- Forms one of six bottle wells in a centrifuge rotor that runs at 9,000 rpm. 4,800 a year.
- Datum: the spin axis at the rotor's base. The well's floor centre lies 152.2 mm out and 29.5 mm up; its axis leans 20° inward as it rises.
- Bottle: 98 mm across up to 160 mm, slid in by hand with 0.6 mm of play. It sits in a floor corner of 16 mm radius.
- Rotor body: carbon fabric and epoxy, moulded round the liner at 180 °C in a tool that opens only along the spin axis. A steel plug supports the liner. At most 3.5 mm is free outside the bore.
- The mouth ends flush with the body's top: 142 mm up as far as 89 mm radius, rising to 181 mm at 115 mm, then 26° outward. Radii of 40 mm and 10 mm blend these two corners.
- The full bottle pulls 157 kN outward; the body backs wall and floor.
- Spills, 70% ethanol, steam at 121 °C.

The body's tool can't draw a core tilted 20°, so the well comes as a cup that is cured beforehand and stays in the body. Along its own axis the cup draws straight.

- **Material:** SMC, specified as carbon fabric in epoxy. It bonds to the body and expands with it in steam.
- **Wall:** 1.5 mm at the floor. There it passes load straight on to the body: the floor's share, 157 × sin 20° = 54 kN, is 54,000 / 7,540 mm² = 7 MPa.
- **Draft:** about 0.55° outside, for release from the mould, which thickens the wall to 2.6 mm.
- **Bore:** compression moulded on a drafted plug, then bored parallel at 98.6 mm for the lower 115 mm. With draft from the floor up, it would be 2.2 mm wider there, and the bottle would have to bulge to reach its support. Above that the draft stays, as a lead-in.
- **Mouth:** cut to the body's top, so no step holds liquid. A 0.8 mm round spares the bottle.

CAD program (CadQuery, mm):

```python
"""Well liner, on its own axis: the origin is the centre of the bore's floor, Z rises along the well and X points away from the spin axis."""

from math import cos, radians, sin, tan
import cadquery as cq

TILT = 20
WELL_D = 98.6
SAMPLE_R = 194
FLOOR_Z, FLOOR_ROUND, WELL_LENGTH, MOUTH_ROUND = 29.5, 16, 170, 0.8
SIN, COS = sin(radians(TILT)), cos(radians(TILT))
FLOOR_R = SAMPLE_R - FLOOR_ROUND * (1 - SIN) - (WELL_D / 2 - FLOOR_ROUND) * COS
LINER_WALL, DRAFT, WELL_BORED = 1.5, tan(radians(0.55)), 115
DECK_Z, DECK_R, DECK_BLEND = 142, 89, 40
TERRACE_R, TERRACE_Z, TERRACE_SLOPE = 115, 181, 26


def section(*corners):
    """Half of a section through the axis; a corner is (r, z) or (r, z, radius)."""
    outline = cq.Wire.makePolygon([cq.Vector(*corner[:2]) for corner in corners], close=True)
    half = cq.Sketch().face(outline)
    for r, z, *radius in corners:
        if radius:
            half = half.reset().vertices(cq.selectors.NearestToPointSelector((r, z, 0))).fillet(radius[0])
    return half.reset()


def turned(*corners):
    """The section's solid of revolution about Z."""
    return cq.Workplane("XZ").placeSketch(section(*corners)).revolve(360, (0, 0, 0), (0, 1, 0))


def terrace_z(r):
    return TERRACE_Z + (r - TERRACE_R) * tan(radians(TERRACE_SLOPE))


def body_form():
    """The room under the rotor body's top: a flat deck, then the terrace that rises round it."""
    beyond = SAMPLE_R + 20
    return turned((0, 0), (beyond, 0), (beyond, terrace_z(beyond)),
                  (TERRACE_R, TERRACE_Z, 10), (DECK_R, DECK_Z, DECK_BLEND), (0, DECK_Z))


def cup(wall, parallel):
    """A well's room about its own axis, or with a wall the outside of its liner; above a parallel length it has draft."""
    r = WELL_D / 2 + wall
    side = [(r, parallel)] if parallel else []
    return turned((0, -wall), (r, -wall, FLOOR_ROUND + wall), *side,
                  (r + DRAFT * (WELL_LENGTH - parallel), WELL_LENGTH), (0, WELL_LENGTH))


def make_well_liner():
    # A precured cup forms each well, in place of a slanted core in the body's mould
    body = body_form().translate((-FLOOR_R, 0, -FLOOR_Z)).rotate((0, 0, 0), (0, 1, 0), TILT)
    liner = cup(LINER_WALL, 0).intersect(body).cut(cup(0, WELL_BORED))
    # The drafted part of the bore starts at WELL_BORED and ends at the mouth
    mouth = liner.faces("%CONE").filter(lambda face: abs(face.BoundingBox().zmin - WELL_BORED) < 1)
    return mouth.edges().filter(lambda edge: edge.BoundingBox().zmin > WELL_BORED + 1).fillet(MOUTH_ROUND)


result = make_well_liner()
```
